The rear end of the rover needs a removable cover that also serves as its control panel; 300 a year, indoors, in full view.

It lies on the edges of two side plates, whose outer faces are 100 mm either side of the centre. In x from mid-length and z from the ground, those edges run (150.6, 50), (169, 68.4), (169, 114.5), (114.6, 161), then level inward to a cross member that ends at x = 92.

Brackets inside offer M4 threads 88 mm either side of the centre: on the top at x = 100, on the slope 37 mm down from its upper corner, and on the upright face at z = 106. Two bumper posts stand on the upright face, 64 mm off centre at z = 89, with M3 screws from inside; a plate behind takes their push.

The user must reach, from above, a start switch with a 16 mm barrel, a charging socket with a 12 mm neck, and a 46 x 15 mm display with two M2.5 screws 55 mm apart.

The line of the side plates has only straight runs, so one sheet with three bends covers it. The bumper's push is taken by the plate behind, so 1.0 mm DC01 steel is enough. It is laser cut, folded and powder coated, with the holes for switch and socket plugged so that paint doesn't close them.

The top strip ends at x = 90 and so rests 2 mm on the cross member. The full width of 200 mm hides the side plates' edges.

The slope, 72 mm long, faces the user, so the controls go there. The switch sits alone in the middle, 22 mm down, where a thumb finds it. Display and charging socket share a row 45 mm down, with the socket 52 mm to one side. That leaves 7 mm of sheet between the switch's hole and the display's window. Holes are 0.2 mm over the barrels and the window 0.6 over the display.

The model, in build123d:

```python
"""Rear cover."""

import math
from build123d import *

SIDES = (-1, 1)
THIN = 1.0
EDGE_BREAK = 0.3  # brushed onto the outlines of the large panels
CLEAR = {2.5: 2.9, 3: 3.4, 4: 4.5}
HALF_W = 100
TOP = 162
BOTTOM = 50
COVER_X = 90  # inner edge of a cover's top strip
SLOPE_X = 115
NOSE_X = 170
CHIN_X = 152
NOSE_TOP = 115
NOSE_LOW = 68
COVER_LINE = [(CHIN_X, BOTTOM), (NOSE_X, NOSE_LOW), (NOSE_X, NOSE_TOP), (SLOPE_X, TOP), (COVER_X, TOP)]
SLOPE = math.degrees(math.atan2(TOP - NOSE_TOP, NOSE_X - SLOPE_X))
COVER_SCREW_Y = 88
TOP_SCREW_X = 100
SLOPE_SCREW = 37  # down the slope
NOSE_SCREW_Z = 106
SWITCH_AT = 22  # down the slope
SWITCH_D = 16
DISPLAY_AT = 45  # down the slope
DISPLAY_SIZE = (46, 15)
DISPLAY_SCREWS = 55
JACK_Y = 52
JACK_D = 12
BAR_Z = 89
POST_Y = 64


def inset(points, t):
    """The line that runs t to the left of an open line of straights."""
    corners = [Vector(p) for p in points]
    lefts = [Vector(0, 0, 1).cross((b - a).normalized()) for a, b in zip(corners, corners[1:])]
    pairs = zip(lefts[:1] + lefts, lefts + lefts[-1:])
    return [tuple(p + (m + n) * (t / (1 + m.dot(n))))[:2] for p, (m, n) in zip(corners, pairs)]


def folded(points, t):
    """Section of a sheet that lies to the left of a line, bent to an inside radius of t."""
    other = inset(points, t)
    with BuildSketch() as section:
        Polygon(*points, *other[::-1], align=None)
        for k in range(1, len(points) - 1):
            turns_left = (Vector(points[k]) - Vector(points[k - 1])).cross(Vector(points[k + 1]) - Vector(points[k])).Z > 0
            for corner, outside in ((points[k], turns_left), (other[k], not turns_left)):
                fillet(section.vertices().sort_by_distance(corner)[0], 2 * t if outside else t)
    return section.sketch


def outline_edges(panel):
    """The edges round a folded panel, on both of its faces."""
    skin = list(panel.faces().sort_by(SortBy.AREA)[-2:])
    for face in skin:
        for edge in face.outer_wire().edges():
            skin += [f for f in panel.faces() if f not in skin and edge in f.edges() and f.normal_at(edge @ 0.5).dot(face.normal_at(edge @ 0.5)) > 0.99]
    edges = [edge for face in skin for edge in face.outer_wire().edges()]
    return [edge for edge in edges if edges.count(edge) == 1]


def on_slope(down, y=0):
    """A place on the rear cover's slope, that far down from its top edge; z points out of the cover."""
    return Pos(SLOPE_X, y, TOP) * Rot(0, SLOPE, 0) * Pos(down, 0, 0)


def cover_screw_places(y):
    return [Pos(TOP_SCREW_X, y, TOP), on_slope(SLOPE_SCREW, y), Pos(NOSE_X, y, NOSE_SCREW_Z) * Rot(0, 90, 0)]


def cover(brushed):
    with BuildPart() as shell:
        with BuildSketch(Plane.XZ):
            add(folded(COVER_LINE, THIN))
        extrude(amount=HALF_W, both=True)
        if brushed:
            chamfer(outline_edges(shell), EDGE_BREAK)
        with Locations(*cover_screw_places(-COVER_SCREW_Y), *cover_screw_places(COVER_SCREW_Y)):
            Cylinder(CLEAR[4] / 2, 4 * THIN, mode=Mode.SUBTRACT)
        with Locations(*[Pos(NOSE_X, side * POST_Y, BAR_Z) * Rot(0, 90, 0) for side in SIDES]):
            Cylinder(CLEAR[3] / 2, 4 * THIN, mode=Mode.SUBTRACT)
    return shell.part


brushed = True

with BuildPart() as shell:
    add(cover(brushed))
    with BuildSketch(Plane(on_slope(0))):
        with Locations((SWITCH_AT, 0)):
            Circle(SWITCH_D / 2 + 0.1)
        with Locations((DISPLAY_AT, JACK_Y)):
            Circle(JACK_D / 2 + 0.1)
        with Locations((DISPLAY_AT, 0)):
            RectangleRounded(DISPLAY_SIZE[1] + 0.6, DISPLAY_SIZE[0] + 0.6, 2.3)
            with GridLocations(0, DISPLAY_SCREWS, 1, 2):
                Circle(CLEAR[2.5] / 2)
    extrude(amount=2 * THIN, both=True, mode=Mode.SUBTRACT)

result = shell.part
```
